Inside a drone's nose, a shielded computer gives off 18 W. This part cools it and carries both the computer and a fan. Positions are from the centre of the plane where the support posts end; x is across and z is up.

- Four posts, 5.7 mm in diameter at their ends, come from behind at x ±28, z ±31 and take 2.9 mm tapping screws from the front.
- A wall stands 26 mm behind the post ends. Air enters from the sides in front of it.
- The computer lies in front: 76 x 52 mm, with M3 screws at x ±34, z ±22.5.
- The fan is 40 mm square and 10 mm deep, held by two diagonal M3 screws at ±16, ±16.
- Warm air may leave upward and downward.
- The computer may run 30 K above the air.
- 10,000 a year.

Air can leave only upward and downward, so the fins stand upright. That makes the part one constant section, extruded in 6063 and sawn to 70 mm.

The base is 78 mm wide and 4 mm thick, which spreads the heat and takes the tapped holes. Eleven fins, 1.2 mm thick and 9.5 mm high, fill the middle 47 mm, so the posts seat on bare base beside them. With the 10 mm fan on the fin tips, 6.5 mm remains to the wall for air to enter.

The fin pitch is 32/7 mm. The fan's screws at 16 mm then fall exactly 3.5 pitches from the centre, in a 3.4 mm gap, and run down between fins into the base.

Fins and the base between them give about 17,000 mm². At an assumed 42 W/m²K that is 1.4 K/W, or 25 K at 18 W, still to be tested. This is the sink's own rise, and leaves 5 K for the joint to the computer. Dry, an air gap of 0.05 mm there would add about 8 K and break the limit, so the computer must be screwed on over thermal paste: 0.1 mm of it at 1 W/mK adds 0.5 K.

The part in CadQuery (millimetres):

```python
"""Heat sink. A fan on the fins' tips draws air in from the sides and drives it up and down between the fins: 1.4 K/W, untested."""

import cadquery as cq

LARGE_CLEAR = 3.4
M3 = 3
FAN_PITCH = 32
SINK = (78, 70)
SINK_T = 4
SINK_HOLES = (28, 31)
FIN_H = 9.5
FINS = 11
FIN_PITCH = FAN_PITCH / 7
COMPUTER_HOLES = (34, 22.5)


def corners(x, y):
    return [(i * x, j * y) for i, j in ((1, -1), (1, 1), (-1, 1), (-1, -1))]


def holes(spots, d):
    return cq.Workplane("XZ", origin=(0, 1, 0)).pushPoints(spots).circle(d / 2).extrude(SINK_T + 1)


fan_screws = corners(FAN_PITCH / 2, FAN_PITCH / 2)[::2]

fins = (
    cq.Workplane("XY")
    .rarray(FIN_PITCH, 1, FINS, 1)
    .box(1.2, FIN_H, SINK[1], centered=(True, False, True))
)

sink = (
    cq.Workplane("XY", origin=(0, -SINK_T, 0))
    .box(SINK[0], SINK_T, SINK[1], centered=(True, False, True))
    .union(fins)
    .edges("|Z")
    .fillet(0.4)
    .cut(holes(corners(*SINK_HOLES), LARGE_CLEAR))
    .cut(holes([*corners(*COMPUTER_HOLES), *fan_screws], M3))
)

result = sink
```
